- Holds a stop button in the open end of a crutch handle, under the wearer's thumb.
- Handle: aluminium tube, 21 outside and 15 inside.
- A rubber grip is pushed over the handle afterwards, from the open end. Its bore is 21, and it ends 8 mm beyond the tube.
- Button: M12×1 body, 20 long, with leads at its rear end that run into the tube. Its head is 14 in diameter and stands 3.5 high.
- The head must not stand out beyond the grip, or leaning the crutch on a wall would press it.
- Load: a hard thumb press, say 100 N inward.
- Sweat and cleaning wipes. 40 a year.

The grip leaves 8 mm beyond the tube, and the button's head takes 3.5. A flange 4 mm high puts the head's top 0.5 mm inside the grip's rim: easy to find with a thumb, hard to press by accident.

The flange is 20 in diameter. That is enough to rest on the tube's end, so a thumb press goes into metal and not into the glue. It is less than 21, so the grip still slides over it.

A spigot of 14.9, 8 long, enters the 15 bore with 0.1 to spare for adhesive. The M12×1 thread runs through all 12 mm, and the button's rear end with its leads comes out inside the tube. The wall outside the thread is 1.45 mm, thin for a printed thread but sound in turned 6061.

It is a plain lathe part from bar, tumbled and anodised against sweat.

CAD program (build123d, mm):

```python
"""Button bush. It takes the place of the handle's end plug, and holds the stop button under the thumb, just inside the grip's rim."""

from build123d import *

LEAD_IN = 0.5
SWITCH_D = 12
HANDLE_D = 21
HANDLE_WALL = 3
HANDLE_BORE = HANDLE_D - 2 * HANDLE_WALL
BUTTON_BUSH = (8, 4)
ON_BASE = (Align.CENTER, Align.CENTER, Align.MIN)
MIDDLE = [(0, 0)]


def boss(d, z0, z1, at=MIDDLE, on=Plane.XY, mode=Mode.ADD):
    """Round bosses between two heights over a plane."""
    with Locations(*[on.location * Pos(x, y, min(z0, z1)) for x, y in at]):
        Cylinder(d / 2, abs(z1 - z0), align=ON_BASE, mode=mode)


def bore(d, z0, z1, at=MIDDLE, on=Plane.XY):
    boss(d, z0, z1, at, on, Mode.SUBTRACT)


def rims(builder, *which):
    """The round edges about the Z axis that have these (diameter, z)."""
    return [e for e in builder.edges().filter_by(GeomType.CIRCLE) if any(abs(2 * e.radius - d) < 0.01 and (e.arc_center - Vector(0, 0, z)).length < 0.01 for d, z in which)]


(spigot, flange), d = BUTTON_BUSH, HANDLE_BORE - 0.1
with BuildPart() as bush:
    boss(d, -spigot, 0)
    boss(HANDLE_D - 1, 0, flange)
    chamfer(rims(bush, (d, -spigot)), LEAD_IN)
    bore(SWITCH_D, -spigot, flange)

result = bush.part
```
